This leg carries the free end of a measuring bridge's beam down to a flat track that runs under the table's edge. Take the top outer edge of the track as datum. The track is 25 mm thick. An air pad on it, centred 33 mm inwards, needs 16 mm of height and a finely adjustable stud above. A second pad presses up from below; it hangs on a separate keeper that bolts to the leg 41 mm below the datum, with four M6 screws 26 and 56 mm outwards, 20 mm to either side of the leg's middle plane.

The table's underside is 60 mm up, its top 130 mm up, and its edge 2 mm outwards. The beam's underside is 690 mm up; the beam is 70 mm deep and ends 139 mm outwards. The upper pad pushes with up to 670 N. Four M8 screws hold the beam, 86 and 124 mm outwards and 14 mm to either side of the middle plane; two 6 mm dowels lie in that plane, 71 and 105 mm outwards. An air tube must come down from the beam to both pads; the beam's 14 mm port for it lies 127 mm outwards. We build 300 machines a year, and the leg moves with the bridge. When the bridge stands against its rear buffer, 30 mm past the end of its travel, the stud is 9 mm behind the table, open to a key from above.

The leg must be light, stiff and hooked round the table's edge, which suits a hollow casting. At 300 a year I sand-cast it in A356 over one core, with 1° of draft from its middle plane. The foundry heat-treats it before milling.

The column is 80 x 70 mm with 7 mm walls and stands outside the table. Top and sole are 20 mm thick for their threads, and are faced in one set-up so that they lie parallel.

A solid jaw reaches in under the table. It is 32 mm thick, which leaves 12 mm below the granite. The pad acts 45 mm from the jaw's root: 670 x 45 / (70 x 32² / 6) gives about 2.5 MPa, so it hardly bends. The foot's upright face stays 12 mm off the track.

Three 30 mm openings at the rear hold the core. The air tube runs down the hollow and leaves by an 8 mm hole above the track. A set screw in the jaw's tip locks the M10 x 1 stud.

The model, in CadQuery:

```python
"""Right leg. Its origin is the middle of the column, at the height of the table's top; x points outwards and z up.

The datum, the track's top outer edge, lies at x = -102, z = -130.
"""

import math
import cadquery as cq

DOWN = (0, 0, -1)
LEFT = (-1, 0, 0)
REAR = (0, 1, 0)
SIDES = (-1, 1)
BASE_Z = 595
TABLE_TOP = 860
TABLE_X = 27
GUIDE_H = 155
BEAM_H = 210
BEAM_Z = 1525
BEAM_D = 70
DRAFT = 1  # degrees, on all castings
PAD_GAP = 16
STUD_D = 10
POINT = math.tan(math.radians(31))  # height of a 118 degree drill point over its radius
LEAD_IN = 0.5


def blind_hole(d, depth, pilot_d, pilot_depth, lead_in=0):
    """The space of a tapped or reamed blind hole with its pilot drill, hanging from the origin."""
    r, pilot_r = d / 2, pilot_d / 2
    profile = [(0, 0), (r + lead_in, 0)]
    if lead_in:
        profile.append((r, -lead_in))
    profile += [(r, -depth), (pilot_r, -depth), (pilot_r, -pilot_depth), (0, -pilot_depth - POINT * pilot_r)]
    return cq.Workplane("XZ").polyline(profile).close().revolve(360, (0, 0), (0, 1)).val()


def outline(corners, radius=0):
    """A sketch through corners (u, v) or (u, v, radius)."""
    points = [corner[:2] for corner in corners]
    sketch = cq.Sketch().polygon([*points, points[0]])
    for corner in corners:
        if r := corner[2] if len(corner) > 2 else radius:
            nearest = cq.selectors.NearestToPointSelector((*corner[:2], 0))
            sketch = sketch.reset().vertices(nearest).fillet(r)
    return sketch.reset()


LEDGE_H = TABLE_TOP - GUIDE_H - BASE_Z
TRACK_T = 25
LEG_H = BEAM_Z - BEAM_H / 2 - TABLE_TOP
LEG_WALL = 7
LEG_CAP = 20
BEAM_SCREWS = [(x, s * 14) for x in (369, 407) for s in SIDES]  # from the beam's middle, at each end
BEAM_DOWELS, BEAM_PORT_X, BEAM_PORT_D = (354, 388), 410, 14  # the air tube comes down through the port
LOCK_Z = 26  # height above the track of the set screw that locks the stud

RIGHT_LEG_X, RIGHT_LEG_W = 412, 80
TRACK_TOP = BASE_Z + LEDGE_H + TRACK_T - TABLE_TOP
RIGHT_FOOT_Z, JAW_X, JAW_TIP, WEB_FACE, JAW_TOP = TRACK_TOP - TRACK_T - PAD_GAP, -135, -154, -90, -82
RIGHT_KEEPER_SCREWS = [(x, s * 20) for x in (-76, -46) for s in SIDES]
RIGHT_AIR_PORT = (WEB_FACE - 1, 20, TRACK_TOP + 8)
CORE_PRINT_D, CORE_PRINT_ZS = 30, (-70, 210, 490)


def right_leg_skin(stock=0):
    half, top, bottom = RIGHT_LEG_W / 2, LEG_H + stock, RIGHT_FOOT_Z - stock
    side = outline([
        (-half, top),
        (-half, JAW_TOP, 30),
        (JAW_TIP, JAW_TOP, 4),
        (JAW_TIP, TRACK_TOP + PAD_GAP, 4),
        (WEB_FACE, TRACK_TOP + PAD_GAP, 4),
        (WEB_FACE, bottom),
        (14, bottom),
        (half, -110, 40),
        (half, top),
    ])
    return (
        cq.Workplane("XZ")
        .placeSketch(side)
        .extrude(BEAM_D / 2, taper=DRAFT)
        .mirror("XZ", union=True)
        .faces("|Y")
        .edges()
        .filter(lambda e: bottom + 2 < e.Center().z < top - 2)
        .fillet(3)
    )


def right_leg_core(prints=0):
    half, floor = RIGHT_LEG_W / 2 - LEG_WALL, RIGHT_FOOT_Z + LEG_CAP
    side = outline([
        (-half, LEG_H - LEG_CAP),
        (-half, JAW_TOP - 12),
        (WEB_FACE + 14, JAW_TOP - 12),
        (WEB_FACE + 14, floor),
        (14, floor),
        (half, -108),
        (half, LEG_H - LEG_CAP),
    ], 6)
    depth = BEAM_D / 2 - LEG_WALL
    core = cq.Workplane("XZ", origin=(0, depth, 0)).placeSketch(side).extrude(2 * depth)
    core_prints = (
        cq.Workplane("XZ")
        .pushPoints([(0, z) for z in CORE_PRINT_ZS])
        .circle(CORE_PRINT_D / 2)
        .extrude(-(BEAM_D / 2 + 1 + prints))
    )
    return core.union(core_prints)


leg = right_leg_skin(2).cut(right_leg_core())

# top and sole are faced
leg = leg.intersect(
    cq.Workplane("XY", origin=(0, 0, RIGHT_FOOT_Z)).box(400, 100, LEG_H - RIGHT_FOOT_Z, centered=(True, True, False))
)

# beam screws M8, dowels and air port, in the top
top_face = cq.Workplane("XY", origin=(TABLE_X - RIGHT_LEG_X, 0, LEG_H))
dowel_hole = blind_hole(6, 10, 5.8, 10.5, LEAD_IN)
leg = (
    leg.copyWorkplane(top_face)
    .pushPoints(BEAM_SCREWS)
    .hole(8, LEG_CAP)
    .copyWorkplane(top_face)
    .pushPoints([(x, 0) for x in BEAM_DOWELS])
    .cutEach(lambda loc: dowel_hole.moved(loc))
    .copyWorkplane(top_face)
    .pushPoints([(BEAM_PORT_X, 0)])
    .hole(BEAM_PORT_D, LEG_CAP + 6)
)

# stud M10 x 1 in the jaw, keeper screws M6 in the sole
jaw_face = cq.Workplane(cq.Plane((JAW_X, 0, TRACK_TOP + PAD_GAP - 1), (1, 0, 0), DOWN))
sole = cq.Workplane(cq.Plane((0, 0, RIGHT_FOOT_Z), (1, 0, 0), DOWN))
keeper_hole = blind_hole(6, 12, 5, 15)
leg = (
    leg.copyWorkplane(jaw_face)
    .pushPoints([(0, 0)])
    .hole(STUD_D, 34)
    .copyWorkplane(sole)
    .pushPoints(RIGHT_KEEPER_SCREWS)
    .cutEach(lambda loc: keeper_hole.moved(loc))
)

# set screw M4 and air port, from the left
jaw_end = cq.Workplane(cq.Plane((JAW_TIP - 1, 0, TRACK_TOP + LOCK_Z), REAR, LEFT))
web_side = cq.Workplane(cq.Plane(RIGHT_AIR_PORT, REAR, LEFT))
leg = (
    leg.copyWorkplane(jaw_end)
    .pushPoints([(0, 0)])
    .hole(4, JAW_X - JAW_TIP - 2)
    .copyWorkplane(web_side)
    .pushPoints([(0, 0)])
    .hole(8, 20)
)

result = leg
```
